An AGV's lifting deck has two vertical guide posts. A round sleeve on the left already fixes the deck in both directions. The part wanted here guides the right-hand post, and must not fight the first.

- Post: hardened and chromed, 25 mm, axis 19 mm out from the face of a vertical frame plate. It travels 60 mm up and down.
- Lengthwise, along the plate: hold the post within 0.15 mm each way, against 0.6 kN.
- Sideways, away from the plate: leave at least 1.5 mm free each way, for the spread of the welded frame.
- The plate offers four M6 threads at ±22 mm lengthwise and ±11 mm in height, and two 6 mm dowel holes at ±22 on the middle line. Its top edge is 20 mm above that line.
- No lubrication in service. 300 a year.

The post must slide in a slot, not a round hole, so a standard bush cannot line it. I make the whole block of phosphor bronze, which runs directly on the chromed post; its wear without grease is to be tested. It is small, and milling suits both the quantity and the fit.

The slot is 25.2 mm wide lengthwise and 29.2 long sideways. That gives 0.1 mm each way where the deck must be held and 2.1 mm where the frame may be out. Its upper mouth has a 0.5 mm chamfer to lead the post in.

The block is 60 × 40 × 38 mm. The 38 mm depth puts the slot on the post's axis, 19 mm from the plate, with 4.4 mm of bronze behind and in front. The 40 mm height ends level with the plate's top edge and spreads 0.6 kN to 15 N per mm of post. Four screws pass right through beside the slot, and two dowels take the lengthwise force.

The model, in FreeCAD:

```python
"""Guide fork. It holds the other post lengthwise only, so the welded frame's width and lean do not bind the deck."""

import FreeCAD as App
import Part
from FreeCAD import Vector

CLEAR = {3: 3.4, 4: 4.5, 5: 5.5, 6: 6.6, 8: 9, 10: 11}
LEAD = 0.5  # lead-in chamfer
SIDES = (-1, 1)


def grid(dx, dy, x=0, y=0):
    return [(x + i * dx, y + j * dy) for i in SIDES for j in SIDES]


SHAFT_D = 25
GUIDE_OFF = 19
GUIDE_W = 60
GUIDE_H = 40
GUIDE_T = 38
GUIDE_PITCH = 44
GUIDE_PLAY = 0.2
GUIDE_FLOAT = 2
DOWEL_FIT = 6.03
GUIDE_SCREWS, GUIDE_DOWELS = grid(GUIDE_PITCH / 2, GUIDE_PITCH / 4), [(s * GUIDE_PITCH / 2, 0) for s in SIDES]


def guide_blank():
    """Its back is at z = 0, and the post runs along y."""
    block = Part.makeBox(GUIDE_W, GUIDE_H, GUIDE_T, Vector(-GUIDE_W / 2, -GUIDE_H / 2, 0))
    holes = [Part.makeCylinder(CLEAR[6] / 2, GUIDE_T + 2, Vector(x, y, -1)) for x, y in GUIDE_SCREWS]
    holes += [Part.makeCylinder(DOWEL_FIT / 2, GUIDE_T + 2, Vector(x, y, -1)) for x, y in GUIDE_DOWELS]
    return block.cut(holes)


GUIDE_MOUTH = Vector(0, GUIDE_H / 2, GUIDE_OFF)
GUIDE_SLOT = (SHAFT_D + GUIDE_PLAY + 2 * GUIDE_FLOAT, SHAFT_D + GUIDE_PLAY)


def guide_slot():
    """The slot's profile at the mouth, long along z."""
    length, width = GUIDE_SLOT
    r = width / 2
    h = (length - width) / 2
    a = GUIDE_MOUTH + Vector(r, 0, -h)
    b = GUIDE_MOUTH + Vector(r, 0, h)
    c = GUIDE_MOUTH + Vector(-r, 0, h)
    d = GUIDE_MOUTH + Vector(-r, 0, -h)
    top = GUIDE_MOUTH + Vector(0, 0, length / 2)
    bottom = GUIDE_MOUTH - Vector(0, 0, length / 2)
    curves = [Part.LineSegment(a, b), Part.Arc(b, top, c), Part.LineSegment(c, d), Part.Arc(d, bottom, a)]
    return Part.Face(Part.Wire([curve.toShape() for curve in curves]))


fork = guide_blank().cut(guide_slot().extrude(Vector(0, -GUIDE_H, 0)))

# the slot's rim at the mouth, without the block's outer edges
rim = [
    e
    for e in fork.Edges
    if abs(e.CenterOfMass.y - GUIDE_H / 2) < 0.01
    and abs(e.CenterOfMass.x) < GUIDE_W / 2 - 1
    and 1 < e.CenterOfMass.z < GUIDE_T - 1
]
fork = fork.makeChamfer(LEAD, rim)

result = fork
Part.show(result)
```
